This pin carries one arm of a life-size automaton. It is fixed in an aluminium boss with a 20 mm H7 hole, 22 mm deep. Measured from the boss's face, the arm's middle lies at 36 mm. In the arm sit two 6004 bearings (bore 20, width 12 mm, inner ring 27 mm across), 10 mm apart about that middle, with a spacer between their inner rings. A sleeve 18 mm long follows, then a flat cap with an M5 screw, which clamps the whole row. The arm swings slowly through about 54 degrees. Somebody pulling at the hand puts 111 N m of bending on the pin and 200 N along it. Yearly need: four.

Bending decides this pin. 111 N m on a 20 mm section, 785 mm³, is 141 MPa. Bar of 42CrMo4, bought quenched and tempered, takes that several times over, so the turned pin needs no heat treatment.

The first 20 mm are turned to 20.06 mm and pressed into the boss. There the bending presses on the aluminium with about 6 × 111 000/(20 × 20²) = 83 MPa, which it can bear.

A 25 mm collar, 19 mm long, seats on the boss and sets the first bearing, so that the pair lies centred on the arm. It stays below the inner ring's 27 mm and can't rub on the seals. The journal is 19.98 mm, so the bearings slide on by hand. Bearings, spacer and sleeve measure 52 mm and the journal 51.5 mm. The cap therefore clamps the rings and not the pin's end. An M5 thread, 11 mm deep, takes its screw.

CAD program (OpenSCAD, mm):

```openscad
// Shoulder pin.

$fn = 96;

PITCH = 0.8;  // M5
LEAD_IN = 0.5;
CAP_THREAD = 11;
SLIP = 0.02;
PRESS = 0.06;  // on a pressed shaft, 20 in diameter
BEARING = [20, 27, 42, 12];
SPACER_D = 25;
BEARING_GAP = 10;
SLEEVE_L = 18;
BEARING_Z = BEARING_GAP / 2 + BEARING[3];
BOSS_FACE = -36;
BOSS_PIN = 20;

bore = BEARING[0];
collar = -BOSS_FACE - BEARING_Z;
journal = 2 * BEARING_Z + SLEEVE_L - 0.5;
eps = 0.01;

// A hole from z = 0 downward.
module drilled(d, depth) {
    translate([0, 0, -depth])
        cylinder(d = d, h = depth + eps);
}

// A blind thread, drilled three pitches deeper.
module tapped(m, pitch, depth) {
    drilled(m, depth);
    drilled(m - pitch, depth + 3 * pitch);
}

module shoulder_pin() {
    press_r = (bore + PRESS) / 2;
    journal_r = (bore - SLIP) / 2;
    top = collar + journal;

    difference() {
        rotate_extrude()
            polygon([
                [0, -BOSS_PIN],
                [press_r - LEAD_IN, -BOSS_PIN],
                [press_r, -BOSS_PIN + LEAD_IN],
                [press_r, 0],
                [SPACER_D / 2, 0],
                [SPACER_D / 2, collar],
                [journal_r, collar],
                [journal_r, top - LEAD_IN],
                [journal_r - LEAD_IN, top],
                [0, top]
            ]);
        translate([0, 0, top])
            tapped(5, PITCH, CAP_THREAD);
    }
}

shoulder_pin();
```
